This plate closes the top of a welded robot stand and carries the robot. 500 a year, indoors. Datum: centre of the upper face.

- Below: four upright tubes, 150 mm square, 750 mm over all, joined by rails 100 mm wide between them, which have 24 mm holes under the robot's screws. Plate and tubes become one weldment.
- Above: the robot's foot, held by eight M20 screws of class 12.9 from above, at (±282, ±150) and (±150, ±282). They reach 33 mm below the face.
- Two 16 mm dowels, 20 mm deep, at (112, ±280).
- From below, a key must reach screws with 24 mm heads on a 320 mm circle about the centre.
- A cover, 430 mm square, shuts that access from below with eight M6 screws, at 203 mm in x, y or both.
- Loads: 25 kN m overturning; up to 54 kN m about the vertical in a crash.

The plate has to give eight strong screws a thread and the robot a flat seat. S235 welds easily and costs little, so the blank is plasma-cut. Facing, drilling, tapping and reaming wait until the stand is welded, because welding would pull a finished face out of flat. Only the cover's eight M6 threads are drilled and tapped before welding, since no machine reaches the underside afterwards.

The soft steel sets the thickness. An M20 screw of class 12.9 breaks at about 299 kN. A thread 33 mm long strips at roughly 0.875 × π × 20 × 33 × 216 = 392 kN, so the screw goes first. The plate is 33 mm thick and tapped right through.

At 800 mm square it stands 25 mm proud of the tubes on each side, which leaves a ledge for the weld. The corners are clipped by 45 mm.

The opening is 380 mm square with 60 mm corner radii. It clears the screw heads by 18 mm and still leaves 13 mm to the middle of the cover's threads. Cut edges are chamfered 1.5 mm.

The part in FreeCAD (millimetres):

```python
"""Top plate. The origin is the centre of its underside; the upper face, the brief's datum, lies at z = 33."""

import FreeCAD as App
import Part
from FreeCAD import Vector

PITCH = {4: 0.7, 5: 0.8, 6: 1, 8: 1.25, 10: 1.5, 12: 1.75, 16: 2, 20: 2.5}
THREAD, RUN_OUT = {5: 12, 6: 14, 8: 20, 10: 23, 12: 27, 16: 30, 20: 30}, 2  # depth of a blind thread; its hole is so many pitches deeper
LARGE_DOWEL = (16, 40)  # ISO 2338
PLASMA_CHAMFER = 1.5
TOP_PLATE, TOP_CLIP, TOP_THICK = 800, 45, 33
HAND_HOLE = 380
RISER_COVER_SCREWS = [(x, y) for x in (-203, 0, 203) for y in (-203, 0, 203) if x or y]
BASE_BOLTS = [(sx * x, sy * y) for x, y in ((282, 150), (150, 282)) for sx in (1, -1) for sy in (1, -1)]
BASE_DOWELS = ((112, -280), (112, 280))
FLIP = App.Rotation(Vector(1, 0, 0), 180)


def drilled(diameter, depth):
    """A plain hole below z = 0."""
    return Part.makeCylinder(diameter / 2, depth, Vector(0, 0, -depth))


def tapped(size):
    """A thread below z = 0, and its drilled hole."""
    depth = THREAD[size]
    hole = drilled(size - PITCH[size], depth + RUN_OUT * PITCH[size])
    return drilled(size, depth).fuse(hole).removeSplitter()


def square_block(side):
    """A square block as thick as the plate, centred on the z axis."""
    return Part.makeBox(side, side, TOP_THICK, Vector(-side / 2, -side / 2, 0))


def upright_edges(shape):
    return [e for e in shape.Edges if abs(e.CenterOfMass.z - TOP_THICK / 2) < 0.01]


def rim_edges(shape):
    """The edges of the upper and lower faces."""
    return [e for e in shape.Edges if abs(e.CenterOfMass.z - TOP_THICK / 2) > TOP_THICK / 2 - 0.01]


blank = square_block(TOP_PLATE)
blank = blank.makeChamfer(TOP_CLIP, upright_edges(blank))
hand_hole = square_block(HAND_HOLE)
hand_hole = hand_hole.makeFillet(60, upright_edges(hand_hole))

top = blank.cut(hand_hole)
top = top.makeChamfer(PLASMA_CHAMFER, rim_edges(top))

holes = [Part.makeCylinder(20 / 2, TOP_THICK, Vector(x, y, 0)) for x, y in BASE_BOLTS]

dowel_hole = drilled(LARGE_DOWEL[0], LARGE_DOWEL[1] / 2)
holes += [dowel_hole.translated(Vector(x, y, TOP_THICK)) for x, y in BASE_DOWELS]

screw_hole = tapped(6)
holes += [screw_hole.transformed(App.Placement(Vector(x, y, 0), FLIP).toMatrix()) for x, y in RISER_COVER_SCREWS]

result = top.cut(holes)
Part.show(result)
```
